On the underside of a fidget pad sits a disc that a finger spins; 200,000 are needed a year. It lies in a round recess 20.3 mm across and 1 mm deep. Taking the recess floor as datum, a bore of 4.8 mm runs inward from its centre and ends 3.5 mm in, where the head of a 2 × 5 mm screw, 6.5 mm across, can bear on the end face from inside the pad. The disc should turn lightly, give grip on its face and on its edge, and stand up to a 50 N push and a 90 N pull.

Light turning wants rubbing surfaces near the centre. The disc therefore rests on a narrow ring, 6.4 mm across, and the rest of its back stays 0.3 mm off the floor.

A 4.4 mm hub runs in the bore. It is 3.7 mm long, 0.2 mm more than the bore, so the screw tightens against the hub and leaves the disc free. The screw's head overlaps the bore by 0.85 mm all round. Under 90 N that ring of 15 mm² bears 6 MPa, and the 3.4 mm of full thread in the hub sees 90 / (π × 2 × 3.4) = 4 MPa in shear, which ABS holds.

The disc is 19.5 mm across and stands 2 mm proud, so a finger can also drive it by its edge, which has 48 fine serrations. Shallow rings and three dots 0.4 mm high give grip on the face. A groove in the back keeps the moulding from sinking.

CAD program (CadQuery, mm):

```python
"""Turntable."""

import cadquery as cq

HALF = 10
PLAY = 0.2
PILOT_D = 1.6
DOT_H = 0.2
DISC_D = 19.5
DISC_PROUD = 2
RECESS = 1
DISC_GAP = 0.3
SPINDLE_D = 4.4
BEARING_Z = -5.5
SERRATIONS = 48


def revolved(*points):
    """An outline of (r, z) points, revolved about z."""
    return cq.Workplane("XZ").polyline(points).close().revolve(360, (0, 0, 0), (0, 1, 0))


def dot(d, high):
    """A low round grip dot, d across at its foot."""
    r = (d * d / 4 + high * high) / (2 * high)
    return cq.Workplane("XY").sphere(r).translate((0, 0, r - high))


face, back, top = -DISC_PROUD - RECESS, -DISC_GAP, BEARING_Z + HALF - RECESS + PLAY

disc = cq.Workplane("XY", origin=(0, 0, face)).circle(DISC_D / 2).extrude(back - face)
serrations = (
    cq.Workplane("XY", origin=(0, 0, face))
    .polarArray(DISC_D / 2 + 0.2, 180 / SERRATIONS, 360, SERRATIONS)
    .polygon(4, 0.7 * 2**0.5)
    .extrude(back - face)
)
disc = disc.cut(serrations)
disc = disc.cut(
    revolved((3.4, back), (3.6, back - 1), (DISC_D / 2 - 1.9, back - 1), (DISC_D / 2 - 1.7, back))
)
disc = disc.union(
    revolved((0, back), (3.2, back), (3.2, 0), (SPINDLE_D / 2, 0), (SPINDLE_D / 2 - 0.05, top), (0, top))
)  # thrust ring and hub
disc = disc.cut(
    cq.Workplane("XY", origin=(0, 0, face + 1.2)).circle(PILOT_D / 2).extrude(top - face - 1.2)
)

for r in (2.5, 4, 5.5, 8.5):  # rings and three dots for grip
    disc = disc.cut(revolved((r - 0.3, face), (r + 0.3, face), (r, face + 0.15)))
for angle in (0, 120, 240):
    disc = disc.union(
        dot(1.5, 2 * DOT_H).translate((7, 0, face)).rotate((0, 0, 0), (0, 0, 1), angle)
    )

result = disc
```
